A gearbox for a robot vacuum's side brush needs an upper half that carries the motor; from the brush's axis, with x inboard and z up from the gearbox's foot, the case below ends at z = 12 mm in an outline of two circles of 18.4 mm radius, at x = 0 and 18.5, with 1.5 mm walls and two ears at (30, ±17.5) for 2.9 mm screws. The motor stands on the axis, shaft down, 32 mm in diameter and 45 g, with a 6.4 mm centring boss, two M2.5 screws 17 mm apart in y, and a 7 mm shaft whose tip must reach z = 7, while a 2 × 14 mm gear pin at x = 18.5 ends at z = 14.9 ± 0.5 and loads its end with up to 5 N over a gear that reaches z = 10. Grease must stay in, and 400,000 lids are needed a year.

The shaft's length sets the plate: 7 mm above z = 7 puts the motor's face at z = 14, so the plate is 2 mm thick on the case's rim. It is moulded in PA6 between two halves.

A 6.5 mm hole centres the motor and two 2.7 mm holes take its screws from inside, so the motor is fitted before the gearbox is closed. A lip, 1.2 mm deep, sits just inside the case's wall, places the lid and keeps the grease in.

The pin ends above the plate, so a boss rises there with a seat to z = 15.6, which leaves 0.7 mm over the pin. The boss is only 4.4 mm across: the motor's side passes 2.5 mm from the pin's axis, and this leaves 0.3 mm between them. Inside, a 5 mm boss ends at z = 10.1 and limits the gear's end play.

CAD program (CadQuery, mm):

```python
"""Brush lid. Carries the motor, and holds the upper end of the gear's pin."""

import cadquery as cq

CLEAR = 3.2
BRUSH_STAGES = [(0.5, 10, 64, 0.35), (0.5, 10, 64, 0.35)]
PIN_D = 2
PIN_L = 14
PIN_ROOM = 0.7
BRUSH_PIN_Z = 0.9
CASE_WALL = 1.5
BRUSH_SPANS = [m * (a + b) / 2 for m, a, b, _ in BRUSH_STAGES]
BRUSH_MOTOR = (32, 19.5, 17, 7, 6.4, 2.5)
BRUSH_CASE_R = 18.4
BRUSH_CASE_H = 12
BRUSH_EARS = [(30, 17.5), (30, -17.5)]


def hole(d, points, z0, z1):
    return cq.Workplane("XY", origin=(0, 0, z0)).pushPoints(points).circle(d / 2).extrude(z1 - z0)


def seat(d, at, mouth, floor, lead):
    """A straight bore with a lead-in chamfer at its mouth."""
    return (
        cq.Workplane("XZ", origin=(*at, 0))
        .polyline([(0, mouth), (d / 2 + lead, mouth), (d / 2, mouth + lead), (d / 2, floor), (0, floor)])
        .close()
        .revolve(360, (0, 0), (0, 1))
    )


def brush_outline(inset=0):
    return cq.Sketch().push([(0, 0), (BRUSH_SPANS[1], 0)]).circle(BRUSH_CASE_R - inset).reset().clean()


pin, top = (BRUSH_SPANS[1], 0), BRUSH_CASE_H + 2
pin_end = BRUSH_PIN_Z + PIN_L + PIN_ROOM
*_, screws, _, boss, thread = BRUSH_MOTOR

plate = (
    cq.Workplane("XY", origin=(0, 0, BRUSH_CASE_H))
    .placeSketch(brush_outline().push(BRUSH_EARS).circle(3.3).reset().clean())
    .extrude(top - BRUSH_CASE_H)
)

rim_plane = cq.Workplane("XY", origin=(0, 0, BRUSH_CASE_H - 1.2))
rim = (
    rim_plane.placeSketch(brush_outline(CASE_WALL + 0.1)).extrude(1.2)
    .cut(rim_plane.placeSketch(brush_outline(CASE_WALL + 1.2)).extrude(1.2))
)

result = (
    plate
    .union(rim)
    .union(cq.Workplane("XY", origin=(*pin, 10.1)).circle(5 / 2).extrude(BRUSH_CASE_H - 10.1))
    .union(cq.Workplane("XY", origin=(*pin, top)).circle(4.4 / 2).extrude(pin_end + 1 - top))
    .cut(hole(boss + 0.1, [(0, 0)], 11, top))
    .cut(hole(thread + 0.2, [(0, screws / 2), (0, -screws / 2)], 11, top))
    .cut(seat(PIN_D + 0.05, pin, 10.1, pin_end, 0.3))
    .cut(hole(CLEAR, BRUSH_EARS, 11, top))
)
```
